- Leads a robot's cables up through the middle of its greased base drive, and keeps the grease off them.
- Datum: underside of the base's iron roof, on the base axis. Heights are upward.
- Roof: 20 mm thick round the axis, with a 46 mm bore. The tube stands still with it and can be put in only from below.
- Round the tube: drive parts with a 48 mm bore, turning, up to 143 mm.
- A lip seal for a 45 mm shaft sits from 145 to 152 mm and turns round the tube at up to 145°/s, 165° each way.
- Inside: eleven lines in a bundle of 33 mm, which twist as the robot turns.
- A cable clamp begins at 171 mm.
- 300 a year.

Seal and bundle fix most of the section: 45 mm outside, and a 38 mm bore that leaves room for a rubber grommet at each end. The 3.5 mm wall stands 1.5 mm clear of the turning parts.

The tube is held only at its foot, so the seat has to be tight and true. It is 46.08 mm for a press fit in the 46 mm bore. As the rest is 45 mm, the tube slides up freely and bites only over the last 18 mm. A 50 x 4 mm collar stops it against the roof, and the fit closes the way down for the grease.

I turn it from thick-walled C45 tube, then plunge-grind seat and seal track in one holding so that the track runs true to the seat. The track gets Ra 0.2 to 0.8 µm, as the spiral that turning leaves would carry grease past the lip. The top is at 164 mm, 12 past the seal, with an outer chamfer to open the lip at assembly. A 45 mm seal wants that chamfer to start at 41.5 mm or less: one of 0.8 x 2 mm would start at 43.4, and its edge could catch the lip and fold it. So it is 1.75 x 4.5 mm, which ends 7.5 mm above the seal and still leaves a rim of 0.75 mm. Both ends of the bore are chamfered too.

The model, in FreeCAD:

```python
"""Cable tube. Keeps the cables out of the grease; a lip seal runs on it."""

import FreeCAD as App
import Part
from FreeCAD import Vector

BASE_H = 115
BASE_CEILING = 91
CARRIER_SINK = 4
TUBE_BORE, TUBE_D, TUBE_SEAT, TUBE_COLLAR, TUBE_COLLAR_T, TUBE_L, TUBE_PRESS = 38, 45, 46, 50, 4, 164, 0.08
TUBE_LEAD, TUBE_LEAD_L = 1.75, 4.5  # the top's outer chamfer, which starts at 41.5 to open the seal's lip


def turned(points):
    """Revolves (radius, z) corners about the z axis."""
    corners = [Vector(r, 0, z) for r, z in points]
    face = Part.Face(Part.makePolygon(corners + corners[:1]))
    return face.revolve(Vector(0, 0, 0), Vector(0, 0, 1), 360)


def tube_profile():
    hold, grip = BASE_H - CARRIER_SINK - BASE_CEILING, (TUBE_SEAT + TUBE_PRESS) / 2
    inner, outer, collar = TUBE_BORE / 2, TUBE_D / 2, TUBE_COLLAR / 2
    return [(inner + 1, TUBE_L), (outer - TUBE_LEAD, TUBE_L), (outer, TUBE_L - TUBE_LEAD_L), (outer, hold), (grip, hold - 2), (grip, 0), (collar, 0), (collar, -TUBE_COLLAR_T),
            (inner + 1, -TUBE_COLLAR_T), (inner, 1 - TUBE_COLLAR_T), (inner, TUBE_L - 1)]


tube = turned(tube_profile())

result = tube
Part.show(result)
```
